Between the shoulder and elbow housings of a small robot arm, one link must carry up to 107 N m of bending, 58 N m of it steady, and sag as little as its weight allows. Measured from the lower housing's mouth at 0, the upper mouth is at 145 mm; both are 90 mm across, with the 1 mm band that covers them, and have a socket of 79 mm bore for the first 7 mm, then a 20° ramp to 77.4 mm, 13 mm deep in all, with twelve radial M3 screws 4 mm in from the mouth, the first at 15°, and a slot for a 3 mm pin at 0°. Three loose cables run through the middle, dust and splashes must stay out, and 1,000 links are made a year.

The link is round all over, so it is turned from thick 6061-T6 tube and needs no casting tool.

Stiffness sets the section. The waist is 79 mm outside and 70 mm inside, a wall of 4.5 mm. At 107 N m the stress there is 107,000 / 18,600 = 6 MPa, far below yield. At 58 N m the ends tilt against each other by 58,000 × 145 / (69,000 × 733,000) = 0.00017 rad.

Each end has a spigot 12.7 mm long, 0.3 mm short of the socket's floor, so the link stops on its shoulder. The spigots are bored to only 62 mm. That leaves 1.5 mm of metal under the M3 holes, which are 7 mm deep and blind, so no screw opens a path to the inside. Beyond the holes a groove takes a 1.5 mm O-ring, squeezed by 0.3 mm. A pressed pin in each spigot sets the angle.

CAD program (CadQuery, mm):

```python
"""Upper arm tube. A waisted link with a spigot at each end, thick enough for blind holes; z = 0 is the lower shoulder."""

import math
import cadquery as cq

UPPER_ARM = 274
SEAM_PLAY = 0.08
PRESS = 0.02
LEAD_IN = 0.5
M3 = 3
SOCKET_DEPTH = 13
SCREW_ROW, SEAM_THREAD = 4, 7  # from the socket's mouth, and depth of the blind tapped holes
SCREW_LAND, SEAL_STEP, RAMP = 7, 0.8, 20  # the O-ring passes clear of the holes, and a ramp leads it into a narrower bore
RAMP_END = SCREW_LAND + SEAL_STEP / math.tan(math.radians(RAMP))
CORD_ROW = 10.6
GROOVE_WIDTH = 2
GROOVE_DEPTH = 1.2
PIN_D = 3
PIN_LENGTH = 8
PIN_PROUD = 3.5

SEAM_D, SOCKET, SEAM_SCREWS = 90, 79, 12
SEAL_BORE = SOCKET - 2 * SEAL_STEP
SHOULDER_REACH, ELBOW_REACH = 63.5, 65.5
WAIST, BORE, END_BORE = 79, 70, 62


def spaced(count):
    """Angles of a screw circle; 0, where the clocking pin sits, lies between two of them."""
    return [360 * (k + 0.5) / count for k in range(count)]


def spigot(length):
    """A seam's spigot, pointing down from its root at z = 0; its cone stays short of the socket's ramp."""
    short = 0.3
    root_r, tip_r, bore_r = (SOCKET - SEAM_PLAY) / 2, (SEAL_BORE - SEAM_PLAY) / 2, END_BORE / 2
    groove_r = SEAL_BORE / 2 - GROOVE_DEPTH
    near, far = CORD_ROW - GROOVE_WIDTH / 2, CORD_ROW + GROOVE_WIDTH / 2
    body = (
        cq.Workplane("XZ")
        .polyline([
            (bore_r, 0),
            (root_r, 0),
            (root_r, -(SCREW_LAND - short)),
            (tip_r, -(RAMP_END - short)),
            (tip_r, -near),
            (groove_r, -near),
            (groove_r, -far),
            (tip_r, -far),
            (tip_r, -(length - LEAD_IN)),
            (tip_r - LEAD_IN, -length),
            (bore_r + LEAD_IN, -length),
            (bore_r, -(length - LEAD_IN)),
        ])
        .close()
        .revolve(360, (0, 0, 0), (0, 1, 0))
    )

    row = cq.Workplane("YZ", origin=(SOCKET / 2, 0, -SCREW_ROW))
    screw = row.circle(M3 / 2).extrude(-SEAM_THREAD)
    for angle in spaced(SEAM_SCREWS):
        body = body.cut(screw.rotate((0, 0, 0), (0, 0, 1), angle))
    pin = row.circle((PIN_D - PRESS) / 2).extrude(-(PIN_LENGTH - PIN_PROUD))
    return body.cut(pin)


TUBE_SPIGOT = SOCKET_DEPTH - 0.3  # a tube stops on its shoulder

top = UPPER_ARM - SHOULDER_REACH - ELBOW_REACH
link = (
    cq.Workplane("XZ")
    .moveTo(SEAM_D / 2, 0)
    .threePointArc((WAIST / 2, top / 2), (SEAM_D / 2, top))
    .lineTo(BORE / 2, top)
    .lineTo(BORE / 2, 0)
    .close()
    .revolve(360, (0, 0, 0), (0, 1, 0))
)
end = spigot(TUBE_SPIGOT)

result = link.union(end).union(end.mirror("XY", (0, 0, top / 2)))
```
